- Meters the air trapped at the end of an air cylinder's stroke. A fitter sets it from outside with a 2.5 mm hexagon key.
- Datum: the port face, depth inward.
- Bore: 6 mm from 1.2 to 6.5 mm depth, under a 5.4 mm lip that must hold the needle in.
- Thread: M4 x 0.5, tapped from 6.5 to 13 mm.
- Air enters from the side at 12 mm, through a 1.5 mm hole, and leaves by a 2 mm seat at 14 mm.
- Opening: fully shut, and finely adjustable around 0.3 to 0.45 mm²; three turns in all.
- O-ring: 4.2 x 1 mm.
- Pressure: up to 15 bar.
- 40,000 a year.

Fine adjustment needs a slow cone. This one goes from 2.4 to 1.2 mm over 3 mm, so half a turn from shut opens only about 0.3 mm² in the 2 mm seat.

The needle is 13.3 mm long. Shut, its head lies 2.7 mm deep; three turns back it meets the lip at 1.2 mm. The 5.9 mm head can't pass the 5.4 mm lip. Its groove, 4.4 mm at the root, squeezes the O-ring by 20%.

It must stop on its cone and nowhere else. The thread therefore ends 1.3 mm short of the tapped depth, and a 3.2 mm relief under the head lets it go fully into the hole. Beyond the thread, a 2.4 mm stem leaves room for the air coming in from the side.

Heading suits 40,000 a year: 3.6 mm C10C wire is upset for the head and extruded for the stem, and the thread is rolled. Only groove and relief are turned. Nickel plating follows.

The model, in FreeCAD:

```python
"""Cushion needle; z runs inward from the top of its head, not from the port face."""

import math

import FreeCAD as App
import Part
from FreeCAD import Vector

EDGE = 0.3  # broken edges
LEAD = 0.5  # lead-in chamfers
NEEDLE_BORE = 6
NEEDLE_M = 4
NEEDLE_HEAD_D, NEEDLE_HEAD_L = NEEDLE_BORE - 0.1, 3
NEEDLE_GROOVE_D = 4.4
NEEDLE_GROOVE_W = 1.4
NEEDLE_THREAD_FROM = 4
NEEDLE_THREAD_TO = 9
NEEDLE_RELIEF_D = 3.2  # enters the tapped hole freely, so that the needle stops on its cone and not on its thread
NEEDLE_STEM_D, NEEDLE_TIP_D, NEEDLE_CONE_L, NEEDLE_L = 2.4, 1.2, 3, 13.3
NEEDLE_KEY, NEEDLE_KEY_DEPTH = 2.55, 2  # for an ISO 2936 key of 2.5


def half_section(points):
    """The closed outline (radius, height) of a round piece or hole."""
    corners = [Vector(radius, 0, height) for radius, height in points]
    return Part.Face(Part.makePolygon(corners + corners[:1]))


groove_from, groove_to = (NEEDLE_HEAD_L - NEEDLE_GROOVE_W) / 2, (NEEDLE_HEAD_L + NEEDLE_GROOVE_W) / 2
section = half_section([
    (0, 0), (NEEDLE_HEAD_D / 2, 0), (NEEDLE_HEAD_D / 2, groove_from), (NEEDLE_GROOVE_D / 2, groove_from),
    (NEEDLE_GROOVE_D / 2, groove_to), (NEEDLE_HEAD_D / 2, groove_to), (NEEDLE_HEAD_D / 2, NEEDLE_HEAD_L - EDGE),
    (NEEDLE_HEAD_D / 2 - EDGE, NEEDLE_HEAD_L), (NEEDLE_RELIEF_D / 2, NEEDLE_HEAD_L), (NEEDLE_RELIEF_D / 2, NEEDLE_THREAD_FROM),
    (NEEDLE_M / 2, NEEDLE_THREAD_FROM), (NEEDLE_M / 2, NEEDLE_THREAD_TO), (NEEDLE_STEM_D / 2, NEEDLE_THREAD_TO + LEAD),
    (NEEDLE_STEM_D / 2, NEEDLE_L - NEEDLE_CONE_L), (NEEDLE_TIP_D / 2, NEEDLE_L), (0, NEEDLE_L)])
needle = section.revolve(Vector(0, 0, 0), Vector(0, 0, 1), 360)

key_radius = NEEDLE_KEY / 2 / math.cos(math.pi / 6)  # to a corner
key_corners = [Vector(key_radius * math.cos(i * math.pi / 3), key_radius * math.sin(i * math.pi / 3), 0) for i in range(6)]
key = Part.Face(Part.makePolygon(key_corners + key_corners[:1])).extrude(Vector(0, 0, NEEDLE_KEY_DEPTH))
needle = needle.cut(key)

result = needle
Part.show(result)
```
